- Sits at a drone's tail; carries two antennas and guides the battery leads.
- Datum: midway between two upright posts, 25 mm below the top plate; x forward, z up.
- Posts: 5 mm thick, 30.5 mm apart. The holder goes on from above before the plate does.
- Top plate: 2 mm thick, with a notch 15 mm wide, open rearward from x = 6.
- Video antenna: 14 g, 167 mm long, pointing rearward and 27.5° up from (-7, 16.5). Its jack has a 6.35 mm thread and an 8 mm hexagonal flange, and must not turn.
- Receiver antenna: a flexible rod 1.5 mm thick and 52 mm long, lying across at x = -28, z = 2.5. Its lead leaves forward from the middle.
- Two battery leads, 4.2 mm thick, side by side, rise rearward at 20° through (7, 20.2). They mustn't rub on the notch; a 2.5 mm cable tie takes their pull.
- 2,000 a year.

The bores point four ways: upright, across, and at 20° and 27.5°. A mould would need several slides, so at 2,000 a year I print the holder in PA12 powder.

Two sleeves, 9.5 mm outside, slip over the posts. Their lower 15 mm is bored to 5.2 mm and slides freely; the top 10 mm is reamed to 4.9 mm and grips. A 1 mm slit lets each sleeve open. A web 3.4 mm thick and 22 mm high joins them.

The video jack passes through a 3 mm wall in a 6.5 mm hole, and a hexagonal pocket, 8.15 mm across flats, keeps its flange from turning. Two tails reach back to hold the receiver's rod at both sides, and each has a slot for a tie. The rod's lead keeps it from sliding in from the side, so its ends are bent into the bores from between the tails.

The leads run through a closed eye of 8.8 × 4.6 mm, which gives 0.2 mm all round. Its roof rises into the notch and covers the plate's edge. In front of it a saddle takes the cable tie, and a lip stops the tie from slipping off.

The part in CadQuery (millimetres):

```python
"""Antenna holder. Origin between the rear standoffs, at the sleeves' lower end."""

import math
import cadquery as cq

PATTERN = 30.5  # spacing of the two posts
POST_Y = PATTERN / 2
END_POST_X = 94
POST_D = 5
POST_H = 35
FOOT_H = 8
ARM_T = 7
LOWER_T = 3
TOP_T = 2
ARM_Z = FOOT_H
LOWER_Z = ARM_Z + ARM_T
DECK_Z = LOWER_Z + LOWER_T
TOP_Z = DECK_Z + POST_H
NOTCH_X = -88
NOTCH_W = 15
SLEEVE_D, SLEEVE_H, HOLDER_TAIL_X, HOLDER_TAIL_W, HOLDER_TAIL_H = 9.5, 25, -122, 8, 5
HOLDER_Z, HOLDER_WEB, HOLDER_PLAY = TOP_Z - SLEEVE_H, (3.4, 22), 0.2
HOLDER_GRIP, GRIP_H, SLIT_W = 0.1, 10, 1  # the top of each slit sleeve is reamed this much under its standoff
GUIDE_AT, GUIDE_RISE, GUIDE_L, GUIDE_WALL = (-87, 48.2), 20, 5, 1.8
SADDLE_L = 3
SADDLE_LIP = 1.2
DIPOLE_D, DIPOLE_L = 1.5, 52
SMA_AT, ANTENNA_RISE, SMA_WALL, SMA_BOSS = (-101, 44.5), 27.5, 3, (14, 11.5)
SMA_D = 6.35
SMA_HEX = 8
SMA_L = 11
SMA_PLAY = 0.15
BATTERY_LEAD_D = 4.2


def polar(radius, angle):
    return radius * math.cos(math.radians(angle)), radius * math.sin(math.radians(angle))


def rounded(width, height, radius):
    """A rectangle with rounded corners."""
    return cq.Sketch().rect(width, height).vertices().fillet(radius)


def sma_face(x=0, z=0):
    """The holder's rear face round the SMA jack; its normal runs along the antenna."""
    back, up = polar(1, ANTENNA_RISE)
    return cq.Plane(origin=(SMA_AT[0] - x, 0, SMA_AT[1] - z), xDir=(0, 1, 0), normal=(-back, 0, up))


def guide_face(x=0, z=0):
    """The front face of the holder's eye for the battery leads; its normal runs astern along them."""
    back, up = polar(1, GUIDE_RISE)
    return cq.Plane(origin=(GUIDE_AT[0] - x, 0, GUIDE_AT[1] - z), xDir=(0, -1, 0), normal=(-back, 0, up))


reach, (web_t, web_h) = HOLDER_TAIL_X + END_POST_X, HOLDER_WEB
face, guide = sma_face(-END_POST_X, HOLDER_Z), guide_face(-END_POST_X, HOLDER_Z)
eye_w, eye_h = 2 * BATTERY_LEAD_D + 2 * HOLDER_PLAY, BATTERY_LEAD_D + 2 * HOLDER_PLAY
posts = [(0, -POST_Y), (0, POST_Y)]
notch_x = NOTCH_X + END_POST_X - 1

# the tail's top bends slightly at (bend_x, bend_z), with a radius of 4
bend_x, bend_z = reach + 4, HOLDER_TAIL_H + 1
front_slope = math.degrees(math.atan2(2, -bend_x))
rear_slope = math.degrees(math.atan2(1, 6.5))
bend_l = 4 * math.tan(math.radians(rear_slope - front_slope) / 2)
front_dx, front_dz = polar(bend_l, front_slope)
rear_dx, rear_dz = polar(bend_l, rear_slope)
tail = (
    cq.Workplane("XZ")
    .moveTo(0, 0)
    .lineTo(0, HOLDER_TAIL_H + 3)
    .lineTo(bend_x + front_dx, bend_z + front_dz)
    .tangentArcPoint((bend_x - rear_dx, bend_z - rear_dz), relative=False)
    .lineTo(reach - 2.5, HOLDER_TAIL_H)
    .lineTo(reach - 2.5, 0)
    .close()
    .extrude(HOLDER_TAIL_W / 2, both=True)
    .edges("|Y and <X")
    .fillet(2.4)
)

# boss for the video antenna, which runs into the web between the sleeves
boss = (
    cq.Workplane(face)
    .placeSketch(rounded(*SMA_BOSS, 3))
    .extrude(-SMA_BOSS[0])
    .cut(cq.Workplane("XY").box(50, 50, 100, centered=(False, True, True)))
)

sleeves = cq.Workplane("XY").pushPoints(posts).circle(SLEEVE_D / 2).extrude(SLEEVE_H)
web = cq.Workplane("XY").box(web_t, 2 * POST_Y, web_h, centered=(True, True, False))

# the eye, whose roof rises into the top plate's notch and covers its edge
eye = (
    cq.Workplane(guide)
    .placeSketch(rounded(eye_w + 2 * GUIDE_WALL, eye_h + 2 * GUIDE_WALL, 2))
    .extrude(GUIDE_L + web_t / 2)
)
roof = (
    cq.Workplane("XY", origin=(web_t / 2 + 1, 0, SLEEVE_H - 1))
    .box(notch_x - web_t / 2 - 1, eye_w, TOP_T + 1, centered=(False, True, False))
    .edges("|Y and >Z and <X")
    .fillet(1)
)
notch = (
    cq.Workplane("XY", origin=(notch_x, 0, SLEEVE_H - HOLDER_PLAY))
    .box(GUIDE_L, NOTCH_W, TOP_T, centered=(False, True, False))
)

# saddle for the cable tie; it runs on into the web
saddle = (
    cq.Workplane(guide)
    .workplane(offset=-SADDLE_L)
    .center(0, -(eye_h + GUIDE_WALL) / 2)
    .rect(eye_w, GUIDE_WALL)
    .extrude(SADDLE_L + GUIDE_L + web_t / 2)
)
# lip that keeps the tie on
lip = (
    cq.Workplane(guide)
    .workplane(offset=-SADDLE_L)
    .center(0, -(eye_h + GUIDE_WALL + SADDLE_LIP) / 2)
    .rect(eye_w + 2 * SADDLE_LIP, GUIDE_WALL + SADDLE_LIP)
    .extrude(-SADDLE_LIP)
)

holder = (
    sleeves.union(web)
    .union(tail.translate((0, POST_Y, 0)))
    .union(tail.translate((0, -POST_Y, 0)))
    .union(boss)
    .union(eye)
    .union(roof)
    .cut(notch)
    .union(saddle)
    .union(lip)
)

leads = (
    cq.Workplane(guide)
    .placeSketch(rounded(eye_w, eye_h, BATTERY_LEAD_D / 2))
    .extrude(GUIDE_L + 2 * web_t)
)
# the jack's flange is keyed in this pocket
pocket = (
    cq.Workplane(face)
    .workplane(offset=-SMA_WALL)
    .polygon(6, (SMA_HEX + SMA_PLAY) / math.cos(math.pi / 6))
    .extrude(-SMA_L)
)
jack = cq.Workplane(face).circle((SMA_D + SMA_PLAY) / 2).extrude(-SMA_WALL)
holder = holder.cut(leads).cut(pocket).cut(jack)

bore_r, grip_r = (POST_D + HOLDER_PLAY) / 2, (POST_D - HOLDER_GRIP) / 2
bore = (
    cq.Workplane("XZ")
    .polyline([
        (0, 0),
        (POST_D / 2 + 0.6, 0),
        (bore_r, POST_D / 2 + 0.6 - bore_r),
        (bore_r, SLEEVE_H - GRIP_H),
        (grip_r, SLEEVE_H - GRIP_H),
        (grip_r, SLEEVE_H),
        (0, SLEEVE_H),
    ])
    .close()
    .revolve(360, (0, 0, 0), (0, 1, 0))
)
for side in (1, -1):
    slit = (  # slit, facing into the body
        cq.Workplane("XY")
        .box(SLEEVE_D / 2 + 1, SLIT_W, SLEEVE_H, centered=(False, True, False))
        .rotate((0, 0, 0), (0, 0, 1), -side * 40)
    )
    holder = holder.cut(bore.translate((0, side * POST_Y, 0))).cut(slit.translate((0, side * POST_Y, 0)))

tie_slots = (  # slot for a cable tie
    cq.Workplane("XY", origin=(reach + 9, 0, 0))
    .pushPoints(posts)
    .rect(6, 2.5)
    .extrude(SLEEVE_H)
    .edges("|Z")
    .fillet(1)
)
dipole = (
    cq.Workplane("XZ", origin=(reach, 0, HOLDER_TAIL_H / 2))
    .circle((DIPOLE_D + HOLDER_PLAY) / 2)
    .extrude(DIPOLE_L / 2, both=True)
)

result = holder.cut(tie_slots).cut(dipole)
```
